The wearer of a prosthetic arm closes a small hand vice by turning this screw with the sound hand. It pulls the moving jaw toward the fixed one.

The fixed jaw has an M8 thread, 24 mm long, and its face is the datum. The screw passes through a spring of 9 mm bore and an 8.5 mm wide slot in the moving jaw, and bears on a loose washer, 16 mm outside and 8.4 mm inside. The washer's outer face stands 27.6 mm from the datum with the jaws 3 mm apart. It comes 0.7 mm nearer when they shut and goes 3.6 mm further out at full opening.

A hardened bar, 5 mm in diameter and 50 mm long, is the handle. It puts in up to 3 Nm, which makes a pull of 1,900 N. The tool lives among filings and damp. Build quantity: 200 a year.

At the widest opening the washer stands 31.2 mm from the threaded face. A 44 mm screw still has 12.8 mm in the thread there, 1.6 times its diameter. With the jaws shut about 17 mm are engaged, so the end never comes out of the 24 mm hole.

The pull of 1,900 N on the M8 core of about 33 mm² gives 58 MPa. That is low enough for free-cutting 11SMnPb30, which turns and threads cleanly, and zinc plating keeps the damp off.

The head is 14 mm across, which covers the washer's bore with about 77 mm² of contact, or 25 MPa. It is 18 mm long, with the bar's hole 12 mm above the underside, so that fingers on the bar have 9.5 mm of room over the washer. The hole is reamed 0.02 mm under the bar's size and holds it by its fit. The screw is turned and threaded on a centre, then cross-reamed.

CAD program (OpenSCAD, mm):

```openscad
// Vice screw.
//
// z = 0 is the underside of the head, which bears on the washer: 27.6 mm out from the fixed jaw's threaded face with the jaws 3 mm apart.
// The thread runs toward -z, into the fixed jaw.

$fn = 96;

EDGE = 0.5;  // usual chamfer
DOWEL_TIGHT = 0.02;  // how far a dowel's hole is reamed under size
CLAMP_THREAD = 8;
CLAMP_HEAD_D = 14;
VICE_SCREW_L = 44;
VICE_HEAD_L = 18;
VICE_BAR_D = 5;
eps = 1;

// The outline of a plain diameter with chamfered ends.
function barrel(d, z0, z1, start = EDGE, end = EDGE) = [
    if (start > 0) [d / 2 - start, z0],
    [d / 2, z0 + start],
    [d / 2, z1 - end],
    if (end > 0) [d / 2 - end, z1]
];

VICE_SCREW_OUTLINE = concat(
    barrel(CLAMP_THREAD, -VICE_SCREW_L, 0, 1, 0),
    barrel(CLAMP_HEAD_D, 0, VICE_HEAD_L, EDGE, 1)
);
VICE_BAR_Z = VICE_HEAD_L - 6;

difference() {
    rotate_extrude()
        polygon(concat([[0, -VICE_SCREW_L]], VICE_SCREW_OUTLINE, [[0, VICE_HEAD_L]]));
    translate([0, 0, VICE_BAR_Z])
        rotate([0, 90, 0])
            cylinder(d = VICE_BAR_D - DOWEL_TIGHT, h = CLAMP_HEAD_D + 2 * eps, center = true);
}
```
